Four 4 mm air tubes and two 3 mm cables run along the inside of a robot arm, then turn through a right angle into a hollow elbow shaft. The shaft swings by 170° round them. Design the piece over which they turn.

Datum: the elbow axis and the back face of a fixed 1 mm guard sheet.

- The guard has a 40.2 mm hole on the axis, and holds the piece still.
- The arm's lid is 5.5 mm behind the guard's back face. The leads pass between lid and piece.
- In front, the shaft's mouth is 55 mm wide from 2.5 mm. It narrows evenly from 43 mm at a depth of 4 mm to 20 mm at 15.5 mm.
- The leads must not touch the turning shaft's mouth, or bend over an edge.
- A million swings a year; 150 pieces a year.

The leads slide and twist over this piece on every swing, so it is turned from acetal.

Its entry is a trumpet of 12 mm radius, three times a tube's diameter, running into a 16 mm bore. The six leads fit that bore side by side, and it guides them into the middle of the shaft's 20 mm bore.

The outside follows the shaft's mouth: 40 mm across at first, then a cone down to 24 mm. It stays at least 1 mm clear of the shaft all the way and reaches 12 mm in front of the datum, so the leads are covered for all but the last 3.5 mm of the mouth's narrowing. There the 16 mm bore leads them in 2 mm inside the edge of the shaft's bore.

A lip 48 mm across and only 1 mm thick rests on the guard's back. That leaves 4.5 mm to the lid, enough for a 4 mm tube. The lip stands 1 mm proud of the guard, though, and leads that lie on the sheet would bend over an edge if its rim were square. Its back edge is therefore rounded to 0.8 mm. A standard 40 mm circlip in a groove holds the bush from the front.

The model, in build123d:

```python
"""Elbow bush. x runs forward along the elbow axis, into the shaft; the guard's back face lies at x = 13.5."""

from build123d import *

PILOT_X = 13.5
GUARD_T = 1
TRUMPET_D, TRUMPET_LIP, TRUMPET_BORE, TRUMPET_R = 40, (48, 1), 16, 12  # the bush over which they turn into the elbow
TRUMPET_EDGE = 0.8  # rounds the lip's rim for leads that lie on the guard


def spun(profile, axis=Axis.X):
    """A solid of revolution from (place along the axis, diameter) corners."""
    corners = [(a, d / 2, 0) if axis == Axis.X else (d / 2, 0, a) for a, d in profile]
    return Solid.revolve(Face(Wire.make_polygon(corners)), 360, axis)


def sleeve(a, b, outside, inside=0, axis=Axis.X):
    return spun([(a, inside), (a, outside), (b, outside), (b, inside)], axis)


GUARD_X = PILOT_X + GUARD_T
TRUMPET_X, TRUMPET_GROOVE = PILOT_X - TRUMPET_LIP[1], (GUARD_X + 0.05, GUARD_X + 1.9, 37.5)  # DIN 471
TRUMPET_PROFILE = [(TRUMPET_X, TRUMPET_BORE), (TRUMPET_X, TRUMPET_LIP[0]), (PILOT_X, TRUMPET_LIP[0]), (PILOT_X, TRUMPET_D), (GUARD_X + 3, TRUMPET_D), (GUARD_X + 11, TRUMPET_D - 16),
                   (GUARD_X + 11, TRUMPET_BORE + 1), (GUARD_X + 10.5, TRUMPET_BORE)]

with BuildPart() as bush:
    add(spun(TRUMPET_PROFILE))
    fillet(bush.faces().sort_by(Axis.X)[0].inner_wires()[0].edges(), TRUMPET_R)
    fillet(bush.faces().sort_by(Axis.X)[0].outer_wire().edges(), TRUMPET_EDGE)
    add(sleeve(*TRUMPET_GROOVE[:2], TRUMPET_LIP[0], TRUMPET_GROOVE[2]), mode=Mode.SUBTRACT)

result = bush.part
```
